- Lines the inside of the steel header above each side door of a generator set, to absorb engine noise. The target is 75 dB(A) at 7 m.
- Datum: the header's outer face, lower edge and middle. Its skin is 2 mm thick.
- Below, a ledge has its top at 2 mm and reaches 46 mm inward. The lining may not stand out past it.
- Above, a flange has its underside at 150 mm. An M8 bolt enters it from below, in the middle and 28 mm behind the outer face; its head reaches down to 142 mm. It is tightened after the lining is in, so a spanner needs 20 mm under the head.
- At each end the header's flange is 351 mm from the middle, with two bolt heads that stand 8 mm inward.
- Air of about 70 °C (estimate), oil mist, shaking. The material must not feed a fire.
- 1,200 a year: four in each set.

Self-extinguishing polyurethane foam absorbs the noise, stands 70 °C and, while clean, does not feed a fire. Bare, its open cells would soak up oil mist, and oily foam does feed a fire. So the strip is bought with a self-extinguishing polyurethane film of about 0.03 mm on the face toward the engine, which keeps the oil out and is thin enough to let the noise through. After sawing, tape of the same film closes the four edges; glue, spread right to the edges, closes the back. The lining is a rectangle of 634 x 110 x 40 mm, sawn to length from strip and glued to the header's skin. As it is symmetrical, the same piece fits above every side door.

The 40 mm thickness ends 42 mm behind the header's outer face, 4 mm short of the ledge's edge.

The height is set by the bolt above. The foam runs from 6 to 116 mm, which leaves 26 mm under the bolt's head for the spanner. If it filled the header up to the flange, that bolt could not be reached once the lining was in.

Each end stops 317 mm from the middle, so 26 mm stay free before the bolt heads in the end flanges and the slab lies flat without notches.

CAD program (FreeCAD, mm):

```python
"""Header lining.

The origin is at the header's middle and lower edge, but halfway through the foam:
22 mm behind the header's outer face.
The film of 0.03 mm on the face toward the engine (+y) and on the four edges is not drawn.
"""

import FreeCAD as App
import Part
from FreeCAD import Vector

WALL_H = 1300
OPENING_W = 706
OPENING_H = 1148
HEADER_H = WALL_H - OPENING_H
LINING_T = 40
LINING_MARGIN = 36
LINING_GAP = 6

half = OPENING_W / 2 - LINING_MARGIN

result = Part.makeBox(
    2 * half,
    LINING_T,
    HEADER_H - LINING_MARGIN - LINING_GAP,
    Vector(-half, -LINING_T / 2, LINING_GAP),
)
Part.show(result)
```
